Two joints in a hand-squeezed implant gun each need a pivot that is fast in a lever and lets a link turn. The same piece serves both, so we need 20,000 a year.

The lever is 2 mm thick steel with a 3 mm hole. The link lies flat beside it, 1.5 mm thick, with a 4.2 mm hole, and swings through up to 75° or so. It must never be pinched or come off.

One of the joints runs between fixed metal rails. Measured from the lever's face on the link's side, the rails there are 3.3 mm away; from the opposite face, the others are 3.9 mm away. At the other joint, the coils of a return spring cross the pivot's end, 1 mm from that opposite face. The worst load is 174 N, across the pivot, from the link. The place is damp and dry of oil.

A shoulder does the main work here: the piece seats on the lever, and setting it can't squeeze the link. The shoulder is 4 mm in diameter and 1.8 mm long, which gives the 1.5 mm link 0.3 mm of side play.

Cold heading from C10C wire suits 20,000 a year, wastes no metal and leaves the steel soft enough to set. The 3 mm shank goes through the lever and is upset into a tail 4.4 mm across and 0.7 mm high. The 6 mm head, 0.9 mm thick, overlaps the link's hole all round. Head and shoulder stand 2.7 mm from the lever, inside the 3.3 mm allowed. The tail must stay low, since its 0.7 mm leaves only 0.3 mm to the return spring.

The link pushes about 0.9 mm from the lever's face: 174 × 0.9 = 157 N·mm on the 3 mm shank, or 59 MPa. Zinc plating keeps off rust.

The part in CadQuery (millimetres):

```python
"""Link rivet."""

import cadquery as cq

LEVER_T = 2
SHOULDER_D, SHOULDER_LENGTH, RIVET_D, RIVET_HEAD, RIVET_TAIL = 4, 1.8, 3, (6, 0.9), (4.4, 0.7)


def revolved(profile):
    """A round piece from its (radius, z) outline."""
    return cq.Workplane("XZ").polyline(profile).close().revolve(360, (0, 0, 0), (0, 1, 0))


def rivet_profile(tail):
    """The link rivet above its shoulder, which lies at z = 0, with the given shank and tail below."""
    head_r, top = RIVET_HEAD[0] / 2, SHOULDER_LENGTH + RIVET_HEAD[1]
    return [*tail, (SHOULDER_D / 2, 0), (SHOULDER_D / 2, SHOULDER_LENGTH), (head_r, SHOULDER_LENGTH),
            (head_r, top - 0.3), (head_r - 0.3, top), (0, top)]


tail_r, end = RIVET_TAIL[0] / 2, -LEVER_T - RIVET_TAIL[1]

result = revolved(rivet_profile([(0, end), (tail_r - 0.4, end), (tail_r, -LEVER_T), (RIVET_D / 2, -LEVER_T), (RIVET_D / 2, 0)]))
```
